A take-out robot's beam stands on a welded pedestal above a moulding machine's platen. Design one of the pedestal's two upright sides. Datum: the foot plate's lower left corner, x along the beam, z up.

- Foot plate: x 0 to 300, z 0 to 18; its lower face is machined after welding.
- Top plate: x -33 to 794, z 327 to 340; its upper face is machined too.
- Left end plate: outer face from (4, 18) to (-29, 327).
- Right web: outer face through (294, 18), (294, 108), (766, 260), (790, 296) and (790, 327).
- All four butt against this side's inner face and are welded to it from outside.
- Load on this side: half of a 107 kg carriage at x = 1,371, and half of 40 kg of beam at x = 1,000. The beam's last screws into the top plate are at x = 716. There the carriage also tips the pedestal toward this side with 440 N m; the two sides are 224 mm apart.
- Oil mist and knocks; 120 a year.

The overhanging carriage decides the strength. At the foot's right end the moment is 525 N x 1.071 m + 196 N x 0.70 m = 700 N m. There the side is 231 mm high, so 6 mm of S235 carries 13 MPa even without help from the web. The tipping puts another 440 / 0.224 = 1,960 N on this side at x = 716, which adds at most about 16 MPa. At the beam's last screws only 97 mm of height is left, and the same sum gives 400 N m and 42 MPa. Stiffness and easy welding set the 6 mm, not strength.

The plate is flat and laser-cut, so its outline costs nothing extra. That outline follows the neighbours. It stops 6 mm short of the foot's lower face and of the top's upper face, which leaves a land for the weld on their edges and keeps weld and side clear of the later machining. Along the end plate and web it stands about 5 to 7 mm proud, so a fillet weld has a ledge to lie on.

The corners are rounded, from 3 mm at the ends to 30 mm under the overhang. The cut edges are broken by 0.3 mm, because powder coating pulls thin on a sharp edge.

The model, in build123d:

```python
"""Pedestal side. x starts 144 left of the foot plate's corner, z at its lower face; the inner face is y = 6."""

from collections import Counter
from build123d import *

EDGE_BREAK = 0.3  # brushed onto the cut edges of what is too large to tumble
PEDESTAL_H = 340
SIDE_T = 6
WELD_LAND = 6
PEDESTAL_X, KNEE_Z, CHIN, NOSE_Z = (108, 940), 103, (914, 254), 294
FOOT_X = (144, 444)
WAYS = {"+X": (1, 0, 0), "-X": (-1, 0, 0), "+Y": (0, 1, 0), "-Y": (0, -1, 0), "+Z": (0, 0, 1), "-Z": (0, 0, -1)}


def outline(points):
    """A polygon; a third number rounds that corner."""
    with BuildSketch() as sketch:
        Polygon(*[p[:2] for p in points], align=None)
        for p in points:
            if len(p) > 2 and p[2]:
                fillet(sketch.vertices().sort_by_distance((*p[:2], 0))[0], p[2])
    return sketch.sketch


def across(axis, level):
    """The sketch plane square to an axis: (y, z) across X, (x, z) across Y, (x, y) across Z."""
    return {"X": Plane.YZ.offset(level), "Y": Plane.XZ.offset(-level), "Z": Plane.XY.offset(level)}[axis]


def prism(sketch, axis, span, mode=Mode.ADD):
    extrude(across(axis, min(span)) * sketch, abs(span[1] - span[0]), dir=WAYS["+" + axis], mode=mode)


def break_edges(sheet, t, size):
    """Chamfers the outline and the windows of a sheet or tube, on both faces of its wall."""
    if size:
        skins = [face for face in sheet.faces() if face.area > 0.6 * t * sum(edge.length for edge in face.edges())]
        shared = Counter(edge for face in skins for edge in face.edges())
        chamfer([edge for edge, count in shared.items() if count == 1 and not edge.is_closed], size)


edge = EDGE_BREAK

with BuildPart() as plate:
    prism(outline([(FOOT_X[0], WELD_LAND, 3), (FOOT_X[1], WELD_LAND, 3), (FOOT_X[1], KNEE_Z, 20), (*CHIN, 30),
                   (PEDESTAL_X[1], NOSE_Z, 10), (PEDESTAL_X[1], PEDESTAL_H - WELD_LAND, 3),
                   (PEDESTAL_X[0], PEDESTAL_H - WELD_LAND, 3)]), "Y", (0, SIDE_T))
    break_edges(plate, SIDE_T, edge)

result = plate.part
```
